When our 1.35 kg quadcopter lands on rough ground, its nose scrapes over stones and tussocks. Please design a replaceable piece under the nose that takes the wear, so that the laminate plate and the screw heads don't.

Use the midpoint between the two nose screws, on the plate's underside, as datum. The screws are M3 x 10 with button heads 5.7 mm across and 1.65 mm high, at 16 mm to each side. They pass up through your part and the 3 mm plate into threaded posts, and need at least 5 mm of thread there.

The plate's nose is 40 mm wide. Its front edge is 12 mm ahead of the datum in the middle and 15.6 mm ahead at two horns. Nothing should stick out past the plate. Expect grit, grass and -10 to 40 °C. 400 a year.

The screws set the thickness. Of their 10 mm, 3 go through the plate and 5 must reach the posts, so at most 2 mm is left. I use 1.6 mm, which leaves 5.4 mm of thread.

The heads then stand 3.25 mm below the plate, and a flat part would let them scrape first. A ridge across the nose, 38 mm long and 4 mm wide at its root, stands 2.8 mm below the sheet. Its crest is 4.4 mm below the plate, 1.15 mm proud of the heads. Its sides lean 20 degrees from upright, which leaves a crest 2 mm wide.

The front and side edges follow the plate's outline, horns included. Behind the ridge the middle is cut away to a strip 8 mm deep, to save weight. The holes are 3.4 mm.

PA12 sintered from powder is tough and wears well, and 400 small pieces a year do not justify a mould. The ridge's margin over the heads is 1.15 mm, and the scatter of sintering can take 0.3 mm of it, so the bumper should be changed before the ridge has worn by 0.85 mm.

The screw heads set the ridge's length and place. They lie 13.15 to 18.85 mm out, so a stone could pass the end of a ridge that stopped at 13 mm and scrape them. This one reaches 19 mm to each side. Its middle line is 6.2 mm ahead of the datum, so it stands in front of both heads and stays within the plate's outline. Sintered parts also vary by 0.2 to 0.3 mm, so with a ridge only 0.15 mm proud, a head might be the lowest point from the start. With 1.15 mm, at least 0.85 mm is left to wear.

The model, in FreeCAD:

```python
"""Nose bumper. A skid under the nose, with a hole for each screw; its top face is at z = 0.

The nose points to -y, and the origin is 88 mm behind the brief's datum.
"""

import math
import FreeCAD as App
import Part
from FreeCAD import Vector

NOSE_POST = (16, -88)
BUMPER_T = 1.6


def both_sides(*points):
    return [(side * x, y) for x, y in points for side in (-1, 1)]


def across_y(half):
    """The corners (x, y, radius) of a right half, followed by their mirror images."""
    return half + [(-x, y, r) for x, y, r in reversed(half) if x]


def outline(corners):
    """A face from corners (x, y, radius): straight sides joined by tangent arcs."""
    ends = []
    for before, (x, y, r), after in zip(corners[-1:] + corners, corners, corners[1:] + corners):
        at = Vector(x, y, 0)
        a = (Vector(before[0], before[1], 0) - at).normalize()
        b = (Vector(after[0], after[1], 0) - at).normalize()
        half = a.getAngle(b) / 2
        middle = at + (a + b).normalize() * (r / math.sin(half) - r)
        ends.append((at + a * (r / math.tan(half)), middle, at + b * (r / math.tan(half)), r))
    edges = []
    for (start, middle, end, r), following in zip(ends, ends[1:] + ends):
        if r:
            edges.append(Part.Arc(start, middle, end).toShape())
        edges.append(Part.LineSegment(end, following[0]).toShape())
    return Part.Face(Part.Wire(edges))


def slot(length, width, y, z):
    """The wire of a slot along x, from its overall length and width."""
    r = width / 2
    x = length / 2 - r
    return Part.Wire([
        Part.LineSegment(Vector(-x, y - r, z), Vector(x, y - r, z)).toShape(),
        Part.Arc(Vector(x, y - r, z), Vector(x + r, y, z), Vector(x, y + r, z)).toShape(),
        Part.LineSegment(Vector(x, y + r, z), Vector(-x, y + r, z)).toShape(),
        Part.Arc(Vector(-x, y + r, z), Vector(-x - r, y, z), Vector(-x, y - r, z)).toShape(),
    ])


NOSE = [(7, -100, 2), (9.5, -104.3, 2.5), (16.5, -101, 8), (20.7, -91, 8), (18.5, -84.5, 4)]

bumper = outline(across_y([*NOSE, (13, -82.5, 3), (7, -92, 4)])).extrude(Vector(0, 0, -BUMPER_T))

# the ridge stands in front of both screw heads
inset = 2.8 * math.tan(math.radians(20))
ridge = Part.makeLoft([
    slot(38, 4, -94.2, -BUMPER_T),
    slot(38 - 2 * inset, 4 - 2 * inset, -94.2, -BUMPER_T - 2.8),
], True, True)
bumper = bumper.fuse(ridge).removeSplitter()

for x, y in both_sides(NOSE_POST):
    bumper = bumper.cut(Part.makeCylinder(3.4 / 2, BUMPER_T + 2, Vector(x, y, -BUMPER_T - 1)))

result = bumper
Part.show(result)
```
